We need the wheel that moves the air in a small floor robot's suction fan: about 2 L/s against 400 Pa at 9,000 rpm, from 1.3 mN m. Heights are from the motor's front face.

- Shaft: 2 mm, knurled, standing up 8 mm. It turns anticlockwise seen from above.
- The motor's holder fills a radius of 13.9 mm up to 1.6, with two screw heads on top reaching 3.0 within 11.3 mm of the axis. Its foot screws end at -7.3.
- Housing: inlet 36 mm across, with its rim and the roof at 9.7; guard bars over the inlet at 11.6. The nearest side wall is 31.8 mm from the axis.
- Air carries fine dust that has passed a filter.
- It should run true without balancing; 200,000 a year.

I start from the rim speed. At 58 mm and 9,000 rpm it is 27 m/s, and ρu² is about 900 Pa, so 400 Pa is possible. The air takes 0.8 of the shaft's 1.2 W, which needs a test.

To save height the disc sits low, at -6.5, and its middle rises as a bell over the motor's holder, with 1 mm over the screw heads. Fourteen blades stand on the disc, 14 mm tall, from the inlet's edge to the rim. They curve backward, which suits a weak motor. Their tops pass the housing by 1 mm.

Polypropylene is light and tough, and moulding makes disc, bell and blades in one shot. The blades thin from 1.4 mm at the foot to about 0.9 mm, so they draw straight out. Evenly spaced blades and even walls keep it in balance. The 1.95 mm bore is 6 mm long and closed on top, so the shaft's end sets the height.

The part in FreeCAD (millimetres):

```python
"""Impeller. Here z = 0 is the floor under the robot; the motor's front face, from which the brief measures, is at FAN_MOTOR_Z."""

import math
import FreeCAD as App
import Part
from FreeCAD import Vector

RIB = 1.2
DRAFT = 1
SHAFT = 2
TIGHT = SHAFT - 0.05
FAN_MOTOR_Z = 22.3
FAN_SHAFT_L = 8
IMPELLER_D, EYE_D, BLADES, IMPELLER_Z, BLADE_TOP = 58, 36, 14, 15.8, 31
UP = Vector(0, 0, 1)


def lean(height, draft=DRAFT):
    """How far a drafted face leans over that height."""
    return abs(height) * math.tan(math.radians(draft))


def polar(r, angle):
    return r * math.cos(math.radians(angle)), r * math.sin(math.radians(angle))


def outline(*corners):
    """A closed face in the XZ plane through corners (r, z) or (r, z, radius)."""
    points = [Vector(corner[0], 0, corner[1]) for corner in corners]
    bends = []
    for i, (x, z, *radius) in enumerate(corners):
        p = points[i]
        if not radius:
            bends.append([p])
            continue
        back = (points[i - 1] - p).normalize()
        ahead = (points[(i + 1) % len(points)] - p).normalize()
        half = back.getAngle(ahead) / 2
        reach = radius[0] / math.tan(half)
        middle = p + (back + ahead).normalize() * (radius[0] / math.sin(half) - radius[0])
        bends.append([p + back * reach, middle, p + ahead * reach])
    edges = []
    for i, bend in enumerate(bends):
        edges.append(Part.LineSegment(bends[i - 1][-1], bend[0]).toShape())
        if len(bend) == 3:
            edges.append(Part.Arc(*bend).toShape())
    return Part.Face(Part.Wire(edges))


def turned(*corners):
    """Revolves a profile of corners (r, z) or (r, z, radius) about z."""
    return outline(*corners).revolve(Vector(0, 0, 0), UP, 360)


def bore(d, mouth, end, lead=0.3, draft=0):
    """A pin hole from its mouth to its end, with a lead-in."""
    step = math.copysign(lead, end - mouth)
    return turned((0, mouth), (d / 2 + lead, mouth), (d / 2, mouth + step), (d / 2 - lean(end - mouth, draft), end), (0, end))


def drafted_slot(start, middle, end, width, height):
    """A round-ended blade along a clockwise arc, narrowing as it rises."""
    center = Part.Circle(start, middle, end).Center
    sweep = math.degrees((start - center).getAngle(end - center))
    foot, top, rise = width / 2, width / 2 - lean(height), UP * height

    def section(point, whole):
        out = (point - center).normalize()
        inner_foot, inner_top = (foot, top) if whole else (0, 0)
        corners = [point - out * inner_foot, point + out * foot, point + out * top + rise, point - out * inner_top + rise]
        return Part.Face(Part.makePolygon(corners + corners[:1]))

    body = section(start, True).revolve(center, -UP, sweep)
    first = section(start, False).revolve(start, UP, 180)
    last = section(end, False).revolve(end, -UP, 180)
    return body.multiFuse([first, last]).removeSplitter()


r, eye, nose, dome = IMPELLER_D / 2, EYE_D / 2, FAN_MOTOR_Z + FAN_SHAFT_L, FAN_MOTOR_Z + 4
under = [(0, dome - 2), (2.6, dome - 2), (2.7, dome), (14.8, dome, 3), (15.6, IMPELLER_Z, 2.4), (r, IMPELLER_Z)]
over = [(r, IMPELLER_Z + RIB), (15.5 + RIB, IMPELLER_Z + RIB, 1.2), (14.7 + RIB, dome + RIB, 3 + RIB), (2.7, dome + RIB, 1), (2.5, nose + 1, 0.8), (0, nose + 1)]
impeller = turned(*under, *over)

floor = IMPELLER_Z + RIB
blade = drafted_slot(
    Vector(*polar(eye + 0.9, 0), floor),
    Vector(*polar((eye + r) / 2 + 0.6, -9), floor),
    Vector(*polar(r - 0.9, -22), floor),
    RIB + 0.2,
    BLADE_TOP - floor,
)
blades = [blade.rotated(Vector(0, 0, 0), UP, i * 360 / BLADES) for i in range(BLADES)]
impeller = impeller.multiFuse(blades).removeSplitter()
impeller = impeller.cut(bore(TIGHT, dome - 2, nose))

result = impeller
Part.show(result)
```
